A bought gripper doesn't fit our robot's tool face. Please bridge the two.

Datum: the tool face, z pointing away from the arm.

Robot: four M6 threads, 10 mm deep, on a 50 mm circle at 45°; a 6 mm pin hole on the same circle at 0°; a centring recess 31.5 mm wide and 6 mm deep.

Gripper: a round housing, 92 mm outside, with a socket 80 mm wide and 9.5 mm deep in its top. Four M4 screws go in radially through its wall, 4.5 mm below the top, at 0°, 90°, 180° and 270°.

The gripper should end up flush with your part, with no gap between them to trap dirt. It comes off often; the adapter stays on the robot. Everything below the tool face weighs up to 7 kg, and the wrist can twist it with 68 Nm. 500 a year.

Both neighbours are round and need centring, so this is a turned disc of 6061, drilled afterwards.

Upward, a 31.46 mm pilot enters the recess by 4 of its 6 mm. Four M6 screws, countersunk from below, hold the disc, and a pressed-in 6 mm pin clocks it. The gripper later covers their heads, which suits an adapter that stays on the robot.

Downward, a 79.96 mm body fills the gripper's socket. It is 9 mm high in a socket of 9.5 mm, so the gripper seats on the rim and not on the bottom. That rim is 3 mm thick and 92 mm across, flush with the gripper.

The radial M4 threads lie at z = 7.5. They are 8.6 mm deep, and with the drill's run-out end about 2 mm short of the pin hole at 0°. A 20 mm bore saves weight.

The model, in CadQuery:

```python
"""Gripper adapter. The tool face is z = 0, but z points towards the arm here, against the brief: the pilot is at positive z, the gripper at negative."""

import cadquery as cq

PLAY = 0.04
TIGHT = 0.02
LEAD_IN = 0.4
PITCH = {2: 0.4, 2.5: 0.45, 3: 0.5, 4: 0.7, 5: 0.8, 6: 1, 8: 1.25}
CLEARANCE = {2: 2.4, 2.5: 2.9, 3: 3.4, 4: 4.5, 5: 5.5, 6: 6.6, 8: 9}
SUNK_HEAD = 2.24
ISO_PCD = 50
ISO_RECESS = 31.5
ISO_DEPTH = 6
ISO_PIN = 6
GRIPPER_D, ADAPTER_RIM, ADAPTER_D, ADAPTER_THICK, ADAPTER_THREAD, GRIPPER_SCREW_AT = 92, 3, 80, 12, 8.6, -7.5


def tap_blind(r, z, m, depth):
    """A blind tapped hole to cut, running inward along x from radius r."""
    mouth = cq.Workplane("YZ", origin=(r, 0, z))
    thread = mouth.circle(m / 2).extrude(-depth)
    core = mouth.circle((m - PITCH[m]) / 2).extrude(-(depth + 2 * PITCH[m]))
    return thread.union(core)


GRIPPER_SCREW_ANGLES = (0, 90, 270, 180)

pilot, r = (ISO_RECESS - PLAY) / 2, (ADAPTER_D - PLAY) / 2
part = (
    cq.Workplane("XZ")
    .polyline([
        (10, -ADAPTER_THICK),
        (r - LEAD_IN, -ADAPTER_THICK),
        (r, -ADAPTER_THICK + LEAD_IN),
        (r, -ADAPTER_RIM),
        (GRIPPER_D / 2, -ADAPTER_RIM),
        (GRIPPER_D / 2, -LEAD_IN),
        (GRIPPER_D / 2 - LEAD_IN, 0),
        (pilot, 0),
        (pilot, ISO_DEPTH - 2 - LEAD_IN),
        (pilot - LEAD_IN, ISO_DEPTH - 2),
        (10, ISO_DEPTH - 2),
    ])
    .close()
    .revolve(360, (0, 0, 0), (0, 1, 0))
    # flange screws, sunk into the gripper side
    .faces("<Z").workplane(origin=(0, 0, 0))
    .polarArray(ISO_PCD / 2, 45, 360, 4)
    .cskHole(CLEARANCE[6], SUNK_HEAD * 6, 90, depth=ADAPTER_THICK)
    # locating pin
    .faces("<Z").workplane(origin=(0, 0, 0))
    .pushPoints([(ISO_PCD / 2, 0)])
    .hole(ISO_PIN - TIGHT, ADAPTER_THICK)
)

# radial gripper screws
screw_hole = tap_blind(r, GRIPPER_SCREW_AT, 4, ADAPTER_THREAD)
for angle in GRIPPER_SCREW_ANGLES:
    part = part.cut(screw_hole.rotate((0, 0, 0), (0, 0, 1), angle))

result = part
```
